The lower rear of a floor robot needs a cover in one piece round the back and both sides. Distances are behind the drive axle, from the centreline, and above the ground.

- Outer surface flush with the cover above: 235 mm to each side, 402 mm back, corners of 50 mm radius.
- That cover's lower edge is 267.5 mm high at the back and rises from 365 mm forward to about 306 mm at the front seam. The next skirt starts at 196 mm.
- M5 threads: 217 mm back, 160 mm high, in faces 231 mm to each side; and on the rear, 169 mm to each side, 226 mm high, in a face 398 mm back.
- A dock plate, 310 by 48 mm, comes through the rear, centred 226 mm high.
- Sensors in 18 mm sleeves: each side, 290 mm back, 254 mm high.
- A bumper tube runs in line with the side walls from 308 mm back, and on across the rear, where it lies 377 to 409 mm back, its top 173 mm high all the way. Ahead of it, a lifted squeegee reaches 118 mm.
- 300 a year.

The faces behind the skirt lie 4 mm inside its outer surface, which settles the wall: 4 mm ABS, resting on the steel at its screws.

At 300 a year I don't want a mould for a part this wide. Its walls are upright and curve only round the two rear corners, so it can be cut flat with all its holes, warmed and bent over a buck.

The top edge follows the cover above with a gap of 1.5 mm. The lower edge is stepped. Toward the front it comes down to 124 mm, 6 mm above the lifted squeegee; from about 304 mm back it jumps to 186 mm, so the bumper tube passes under it with at least 11 mm above it and about 5 mm ahead of its end.

The dock plate's window is 312 by 50 mm, 1 mm clear all round, and leaves a band of 15 mm above and below. Four screws hold the skirt: one on each side and two at the rear, beside the window.

CAD program (CadQuery, mm):

```python
"""Rear skirt."""

import cadquery as cq

SIDES = (1, -1)  # left, right
CLEAR = {3: 3.4, 4: 4.5, 5: 5.5, 6: 6.6, 8: 9}  # clearance holes
TAIL, HALF, SKIN = -402, 235, 4
TAIL_R = 50
BELT = [(-460, 266), (-365, 266), (-185, 311), (275, 250), (380, 250)]
HEM = [(-460, 186), (-304, 186), (-300, 124), (-192, 124), (-152, 80), (125, 80), (205, 142), (380, 142)]  # at the rear it clears the squeegee, swung and lifted
LINE_R, HEM_R, SPLIT, PANEL_GAP = 300, 14, -197, 1.5
SKIRT_SCREW_X = (190, 0, -175, -217)
SONAR_D = 18
REAR_SONAR_AT = (-290, 254)
FLOOR_Z = 155
FLOOR_T = 10
SKIRT_SCREW_Z = FLOOR_Z + FLOOR_T / 2
DOCK_Z = 226
DOCK = (16, 310, 48)
DOCK_SKIRT_Y = 169


def plan(inset=0):
    """The body behind the upright seam, as a block with rounded tail corners."""
    length = SPLIT - PANEL_GAP / 2 - (TAIL + inset)
    return (
        cq.Workplane("XY", origin=(TAIL + inset, 0, 0))
        .box(length, 2 * (HALF - inset), BELT[2][1], centered=(False, True, False))
        .edges("|Z and <X")
        .fillet(TAIL_R - inset)
    )


def below(line, r=LINE_R, bottom=-10):
    """All that lies under a line, seen from the side."""
    return (
        cq.Workplane("XZ")
        .polyline([*line, (line[-1][0], bottom), (line[0][0], bottom)])
        .close()
        .extrude(HALF + 10, both=True)
        .edges("|Y and (not <X) and (not >X)")
        .fillet(r)
    )


part = plan().cut(plan(SKIN)).intersect(below(BELT)).cut(below(HEM, HEM_R))

# side holes, through both walls
side_holes = (
    cq.Workplane("XZ")
    .moveTo(SKIRT_SCREW_X[-1], SKIRT_SCREW_Z)
    .circle(CLEAR[5] / 2)
    .moveTo(*REAR_SONAR_AT)
    .circle(SONAR_D / 2)
    .extrude(HALF + 10, both=True)
)

# dock screws and window in the tail
rear = cq.Workplane("YZ", origin=(TAIL, 0, DOCK_Z))
dock_holes = (
    rear.pushPoints([(side * DOCK_SKIRT_Y, 0) for side in SIDES])
    .circle(CLEAR[5] / 2)
    .extrude(10, both=True)
)
dock_window = (
    cq.Workplane("YZ", origin=(TAIL, 0, DOCK_Z))
    .rect(DOCK[1] + 2, DOCK[2] + 2)
    .extrude(10, both=True)
    .edges("|X")
    .fillet(7)
)

result = part.cut(side_holes).cut(dock_holes).cut(dock_window)
```
